A removable tail panel plugs into the port side of a foam fuselage through this fitting, which also holds the panel's servo. Datum: the servo's axis on the mating face; x aft, z up across the panel, depth inboard, in mm.

- The datum lies 44.5 from the fuselage's centreline, on a line rising 37.5°; the face closes in 8° toward the tail. The fuselage is 72 × 75 at x −32 and 56 × 52 at x 48.
- Panel root: symmetric section, x −86 to 84, 21 thick.
- Foam pocket: 16 deep.
- Two Ø6 tubes pass through at x −52 and 62, z 0.
- Servo: top flush with the face, 13 wide, x −6.5 to 22; tab undersides 9 deep, screws at x −9.2 and 24.8. Exchangeable from outside.
- Panel's hook: x −20, z 2.5, 5 wide, 2.4 thick, 1.2 barb below. Its catch sits 5.5 deep, on 2 mm screws at x −39 and −43.5, z −1.5; its button rises to z 15.
- Panel load: 16 N, 163 out.
- 3,000 a year.

Foam cannot hold screws or a snap catch, so a hard shell has to. ABS, injection moulded, forms face, fairing and sockets in one piece and glues well into the pocket.

The wall is 1.2 mm. From the panel's section the outside flares to meet the fuselage skin, then runs on to a rim 16 mm deep for glue.

Two drafted bosses reach 15.5 mm behind the face, with bores, 6.2 mm behind a chamfered mouth, that guide the tubes. The tubes run on into the foam behind, which shares the 2.6 N·m from the panel.

The servo drops in through a window in the face. Its tabs rest on two sunk brackets 9 mm deep, each with a screw boss behind, so it can be changed with the panel off and the fuselage closed.

The hook enters a tunnel 5.7 mm wide. The catch lies against the tunnel's inner end and is screwed to a pad beside it, both 5.5 mm deep. A notch in the upper wall lets its button out.

CAD program (FreeCAD, mm):

```python
"""Left tail fitting."""

import math

import FreeCAD as App
import Part
from FreeCAD import Vector

DRAFT, FINE_DRAFT = 1, 0.6  # degrees: on walls, and in bores and on journals
WALL = 1.8  # of the brackets under the servo's tabs
FIT = 0.2
LEAD_IN = 0.5
PILOT = 1.6
EDGE = 3.4  # trailing edges: foam fills no thinner wall
FUSELAGE = (
    (0, 29, 91, 135, 2.2, 2.2, 112), (5, 44, 81, 146, 2.3, 2.3, 111), (20, 60, 61, 160, 2.5, 2.5, 109),
    (40, 71, 46, 168, 2.6, 2.7, 107), (60, 78, 37, 174, 2.7, 2.8, 106), (100, 88, 27, 180, 2.7, 3, 105),
    (160, 95, 22, 184, 2.7, 3, 105), (240, 99, 23, 185, 2.7, 3, 105), (320, 100, 29, 185, 2.7, 3, 105),
    (400, 99, 24, 182, 2.7, 3, 105), (480, 98, 15, 178, 2.7, 2.9, 105), (540, 96, 10, 176, 2.7, 2.8, 105),
    (600, 91, 10, 173, 2.7, 2.8, 105), (640, 85, 15, 171, 2.7, 2.8, 105), (725, 67, 35, 167, 2.7, 2.8, 106),
    (800, 53, 51, 161, 2.8, 2.8, 108), (860, 43, 63, 156, 3, 2.7, 110), (920, 36, 74, 149, 3.2, 2.6, 112),
    (1000, 28, 87, 139, 3.2, 2.5, 113), (1040, 23, 95, 132, 3, 2.4, 113), (1056, 19, 99, 127, 2.6, 2.3, 113),
    (1066, 12, 104, 122, 2.2, 2.2, 113), (1070, 5, 109, 117, 2, 2, 113))
TAIL = (
    (0, -86, 144.5, 0, 21), (150, -45, 148, 0, 19), (290, -6.5, 151, 0, 16.5), (320, 7, 152, 0, 15),
    (341, 29, 152, 0, 13), (355, 61, 151.5, 0, 10.5), (364, 96, 150, 0, 8), (369, 126, 147, 0, 6))
FACE = 1.2  # walls of the root fittings and ribs
FLARE = ((0.3, 0, 0), (1.1, 2, 0.65), (3.2, 6, 1))  # a fitting's fillet: growth, stretch, share of the way to the skin
HOOK_WIDTH, HOOK_STEM, BARB = 5, 2.4, 1.2
CATCH_SEAT = 5.5
BUTTON = (8, 12.5)
CATCH_SCREWS = ((-19, -4), (-23.5, -4))
SERVO = dict(ends=(-6.5, 22), width=13, height=27, tabs=(7, 9), holes=(-9.2, 24.8))  # 28.5 x 13 x 31.1
TAIL_RISE, TAIL_TOE = 37.5, 8
TAIL_ROOT = (App.Placement(Vector(0, 0, 113.4), App.Rotation(Vector(1, 0, 0), TAIL_RISE))
             * App.Placement(Vector(952, 44.5, 0), App.Rotation(Vector(0, 0, 1), -TAIL_TOE)))  # origin on the servo's axis
TAIL_RIB_END = 84
TAIL_RIM = -16
TAIL_TUBE_D, TAIL_TUBES = 6, ((-52, -40, 65), (62, -24, 100))  # x, inner end, outer end
TAIL_LOCK = (-20, 2.5)


def slope(degrees):
    return math.tan(math.radians(degrees))


def about(half, middle=0):
    return (middle - half, middle + half)


def rod(start, end, d, draft=0):
    """A cylinder, or a cone that narrows from its start by the draft."""
    start = Vector(*start)
    way = Vector(*end) - start
    if draft:
        return Part.makeCone(d / 2, d / 2 - way.Length * slope(draft), way.Length, start, way)
    return Part.makeCylinder(d / 2, way.Length, start, way)


def oblong(u, v, y, radius=0):
    """A rectangular wire over the ranges u in x and v in z, with round corners if there is a radius."""
    if not radius:
        return Part.makePolygon([Vector(u[1], y, v[1]), Vector(u[0], y, v[1]), Vector(u[0], y, v[0]),
                                 Vector(u[1], y, v[0]), Vector(u[1], y, v[1])])
    centres = ((u[1] - radius, v[1] - radius), (u[0] + radius, v[1] - radius),
               (u[0] + radius, v[0] + radius), (u[1] - radius, v[0] + radius))
    turns = []
    for k, (x, z) in enumerate(centres):
        angles = [math.radians(90 * k + a) for a in (0, 45, 90)]
        turns.append([Vector(x + radius * math.cos(a), y, z + radius * math.sin(a)) for a in angles])
    edges = []
    for turn, following in zip(turns, turns[1:] + turns[:1]):
        edges.append(Part.Arc(*turn).toShape())
        edges.append(Part.LineSegment(turn[2], following[0]).toShape())
    return Part.Wire(edges)


def prism(u, v, start, end, radius=0):
    """An oblong drawn along y from start to end, narrowing by the draft."""
    inset = abs(end - start) * slope(DRAFT)
    return Part.makeLoft([oblong(u, v, start, radius),
                          oblong((u[0] + inset, u[1] - inset), (v[0] + inset, v[1] - inset), end,
                                 radius - inset if radius else 0)], True, True)


def even(rows, count):
    """Rows at even steps, on curves that pass through the given ones and never overshoot them."""
    steps = [math.hypot(b[0] - a[0], max(abs(v - u) for u, v in zip(a[1:4], b[1:4]))) for a, b in zip(rows, rows[1:])]
    rates = [[(v - u) / h for u, v in zip(a, b)] for a, b, h in zip(rows, rows[1:], steps)]
    slopes = [rates[0], *([2 * p * q / (p + q) if p * q > 0 else 0 for p, q in zip(a, b)] for a, b in zip(rates, rates[1:])), rates[-1]]
    out = []
    for i in range(count):
        s, k = i * sum(steps) / (count - 1), 0
        while k < len(steps) - 1 and s > steps[k]:
            s, k = s - steps[k], k + 1
        t, h = s / steps[k], steps[k]
        out.append([(1 + 2 * t) * (1 - t) ** 2 * a + t * (1 - t) ** 2 * h * p + t * t * (3 - 2 * t) * b + t * t * (t - 1) * h * q
                    for a, b, p, q in zip(rows[k], rows[k + 1], slopes[k], slopes[k + 1])])
    return out


FINE_FUSELAGE = even(FUSELAGE, 400)


def row_at(fine, station):
    k = min(max(sum(r[0] <= station for r in fine), 1), len(fine) - 1)
    share = (station - fine[k - 1][0]) / (fine[k][0] - fine[k - 1][0])
    return [a + (b - a) * share for a, b in zip(fine[k - 1], fine[k])]


def naca(u, thick, edge):
    """Height of the symmetric tail section at u squared of the chord; u is negative on the underside."""
    p = u * u
    half = thick * 5 * (0.2969 * abs(u) - 0.126 * p - 0.3516 * p ** 2 + 0.2843 * p ** 3 - 0.1036 * p ** 4)
    return math.copysign(half + edge / 2 * p ** 3, u)


FOIL_STEPS = (-1.0, -0.87, -0.73, -0.59, -0.46, -0.34, -0.23, -0.14, -0.065, 0.0,
              0.065, 0.14, 0.23, 0.34, 0.46, 0.59, 0.73, 0.87, 1.0)


def foil_points(lead, trail, base, thick, grow, end):
    """Points (x, z) round an aerofoil that is grown all round, and cut off square at end."""
    def at(u):
        return Vector(lead + (trail - lead) * u * u, base + naca(u, thick, EDGE), 0)
    last = math.sqrt((end - lead) / (trail - lead))
    points = []
    for step in FOIL_STEPS:
        way = at(min(step * last + 1e-4, 1)) - at(max(step * last - 1e-4, -1))
        way.normalize()
        point = at(step * last) + Vector(-way.y, way.x, 0) * grow
        points.append((at(last).x + grow if abs(step) == 1 else point.x, point.y))
    return points


def foil_wire(points, stations):
    """The closed section through points (x, z), each at its span station."""
    spots = [Vector(x, y, z) for (x, z), y in zip(points, stations)]
    curve = Part.BSplineCurve()
    curve.interpolate(Points=spots, Parameters=list(FOIL_STEPS))
    return Part.Wire([curve.toShape(), Part.LineSegment(spots[-1], spots[0]).toShape()])


def in_fuselage(point):
    _, half, low, high, above, below, mid = row_at(FINE_FUSELAGE, point.x)
    rise, power = (high - mid, above) if point.z > mid else (low - mid, below)
    return abs(point.y / half) ** power + ((point.z - mid) / rise) ** power < 1


def to_fuselage(root, x, z, most):
    """How far the fuselage's skin lies inboard of a point on a mating face."""
    near, far = 0, most
    for _ in range(14):
        middle = (near + far) / 2
        near, far = (near, middle) if in_fuselage(root.multVec(Vector(x, -middle, z))) else (middle, far)
    return far


def fairing_points(grow, stretch):
    _, lead, trail, base, thick = TAIL[0]
    return foil_points(lead - stretch, trail, base, thick, grow, TAIL_RIB_END)


def fairing(wall=0):
    """A fuselage fitting's outside, or with a wall its inside: it flares from the mating face to the skin, and runs on to its rim."""
    widest, stretch, _ = FLARE[-1]
    depths = [to_fuselage(TAIL_ROOT, x, z, -TAIL_RIM - 1.8) - 0.3 for x, z in fairing_points(widest, stretch)]
    wires = [foil_wire(fairing_points(grow - wall, longer), [-share * d - (FACE if wall else 0) for d in depths])
             for grow, longer, share in FLARE]
    foot = fairing_points(widest + 0.25 - wall, stretch)
    wires.append(foil_wire(foot, [TAIL_RIM - (1 if wall else 0)] * len(foot)))
    return Part.makeLoft(wires, True, True)


def tube_boss(x, z, d, depth):
    """A socket for a tube behind a mating face (depth is negative inboard): the boss, and its bore with a lead-in."""
    way = math.copysign(1, depth)
    return (rod((x, way, z), (x, depth, z), d + 3.6, DRAFT),
            [rod((x, -way, z), (x, depth + way, z), d + FIT, -FINE_DRAFT),
             rod((x, 0, z), (x, way, z), d + FIT + 2 * LEAD_IN, 45)])


def catch_seat(x, z, way):
    """Behind the face opposite: the hook's tunnel and the pad that the catch is screwed to; their holes."""
    (near, drop), (far, _) = CATCH_SCREWS
    return ([prism(about(4.4, x), (z - 4.4, z + 3), way, way * CATCH_SEAT, 1),
             prism((x + far - 2.3, x + near + 2.3), about(2.3, z + drop), way, way * CATCH_SEAT, 2)],
            [prism(about(HOOK_WIDTH / 2 + 0.35, x), (z - HOOK_STEM / 2 - BARB - 0.4, z + HOOK_STEM / 2 + 0.3),
                   -way, way * (CATCH_SEAT + 0.5)),
             *(rod((x + u, -way, z + v), (x + u, way * (CATCH_SEAT + 1), z + v), PILOT) for u, v in CATCH_SCREWS)])


def servo_window():
    """Where the tail servo drops into its fitting."""
    (front, back), deep = SERVO["holes"], SERVO["tabs"][1]
    return prism((front - 3, back + 3), about(SERVO["width"] / 2 + 0.35), 1, -deep)


def button_notch():
    return prism(about(BUTTON[0] / 2 + 0.6, TAIL_LOCK[0]), (7, 18), TAIL_RIM - 1, 0.4 - CATCH_SEAT)


def make_right_tail_fitting():
    deep = SERVO["tabs"][1]
    fitting = fairing().cut(fairing(FACE))
    for x, _, _ in TAIL_TUBES:
        boss, bore = tube_boss(x, 0, TAIL_TUBE_D, TAIL_RIM + 0.5)
        fitting = fitting.fuse(boss)
        for tool in bore:
            fitting = fitting.cut(tool)
    for x, way in zip(SERVO["holes"], (-1, 1)):  # a sunk bracket and a boss for each of the servo's tabs
        fitting = fitting.fuse(prism(sorted((x - way * 2.3, x + way * 4.8)), about(4.5), -1, -deep - WALL))
        fitting = fitting.fuse(rod((x, -deep - 1, 0), (x, TAIL_RIM + 0.3, 0), 4.2, DRAFT))
        fitting = fitting.cut(rod((x, 0, 0), (x, TAIL_RIM - 1, 0), PILOT))
    solid, hollow = catch_seat(*TAIL_LOCK, -1)
    for pad in solid:
        fitting = fitting.fuse(pad)
    fitting = fitting.removeSplitter()
    for tool in [*hollow, button_notch(), servo_window()]:
        fitting = fitting.cut(tool)
    return fitting.removeSplitter()


shape = make_right_tail_fitting()

result = shape.mirror(Vector(0, 0, 0), Vector(0, 1, 0))
Part.show(result)
```
